A tracked robot's sheet-metal fender needs support over the moving track. Measure outward from the hull's outer face and down from the fender's underside. The underside is level from 21 to 123 mm out, then slopes down to the hull at 54°. It is screwed down with M5 at 45 and 95 mm out. The hull side is 3 mm steel, and its top edge lies 32 mm down, under the gasket of the hull's lid. A bolted-on plate begins 53 mm down. The track runs from 21 to 131 mm out and comes within 17 mm of the underside. A hand may press with 200 N at the outer screw. Mud and rain reach everything. We need 120 a year.

The arm has to fit in the 17 mm above the track, so it is a flat strip that follows the fender's underside. I cut it from 4 mm mild steel, which welds to the hull side, and fold it twice. That leaves about 13 mm over the tread.

The foot lies on the hull's face and ends 51.5 mm down, just above the bolted plate. A 3 mm bead under it would keep that plate off the hull, so the foot is welded down both ends and, in a bevel, along the hull's top edge. The top seam is ground flush for the lid's gasket. At the hull, 200 N x 95 mm gives 19 N m. On a section of 70 x 4 mm that is 19,000 / 187 = 102 MPa, well below the yield of 235 MPa. The hull's 3 mm sheet takes the same moment behind the foot: over the same 70 mm that is 19,000 / 105 = 181 MPa, which still holds. The moment falls outward, so the arm narrows beyond the first screw from 70 to 36 mm at its rounded tip. Both M5 threads are tapped straight into the sheet, so no loose nut has to be held above the track. Against mud and rain, the arm is painted with the hull after welding. Paint doesn't reach behind the foot, so its unwelded lower edge is then closed with polyurethane sealant, wiped thin to clear the bolted plate.

The model, in CadQuery:

```python
"""Fender arm. Welded to the hull's side; it follows the fender's underside over the track.

x runs outward from the robot's middle, with the hull's outer face at x = 150.
z runs up from the ground, with the fender's level underside at z = 251.5.
"""

import cadquery as cq

HULL_X = 150
DECK_Z = 225
DECK_FRONT = -207
SKIN_T = 1.5
SKIRT_X = 289
FENDER = [(SKIRT_X + SKIN_T, 226, -216, 224), (274, 253, -192, 195), (170, 253, -188, 195), (151, DECK_Z + SKIN_T, DECK_FRONT, 222)]
ARM_T = 4
ARM_W = (70, 36)
ARM_FOOT = 200
ARM_TIP = 262
ARM_SCREW_X = (195, 245)


def inset(points, t):
    """The polyline that runs t to the left of this one."""
    lefts = [cq.Vector(a[1] - b[1], b[0] - a[0]).normalized() for a, b in zip(points, points[1:])]
    moved = [cq.Vector(*p) + (m + n) * (t / (1 + m.dot(n))) for p, m, n in zip(points, lefts[:1] + lefts, lefts + lefts[-1:])]
    return [(p.x, p.y) for p in moved]


def strip(points, t, radius, width):
    """A folded sheet that lies to the left of the polyline, whose corners all turn left."""
    back = inset(points, t)
    sheet = cq.Workplane("XZ").polyline(points + back[::-1]).close().extrude(width / 2, both=True)
    rounds = [(p, radius + t) for p in points[1:-1]] + [(p, radius) for p in back[1:-1]]
    for (x, z), r in rounds:
        sheet = sheet.edges(cq.selectors.NearestToPointSelector((x, 0, z))).fillet(r)
    return sheet


_, top, low = inset([row[:2] for row in FENDER[1:]], SKIN_T)
knee = low[1] + (HULL_X - low[0]) * (top[1] - low[1]) / (top[0] - low[0])
half = [(HULL_X, ARM_W[0] / 2), (ARM_SCREW_X[0], ARM_W[0] / 2), (ARM_TIP, ARM_W[1] / 2)]
plan = half + [(x, -y) for x, y in half[::-1]]
blank = cq.Workplane("XY").polyline(plan).close().extrude(FENDER[1][1]).edges("|Z and >X").fillet(6)

arm = (
    strip([(ARM_TIP, top[1]), top, (HULL_X, knee), (HULL_X, ARM_FOOT)], ARM_T, ARM_T, ARM_W[0])
    .intersect(blank)
    .faces(">Z")
    .workplane(origin=(0, 0, 0))
    .pushPoints([(x, 0) for x in ARM_SCREW_X])
    .hole(5)
)

result = arm
```
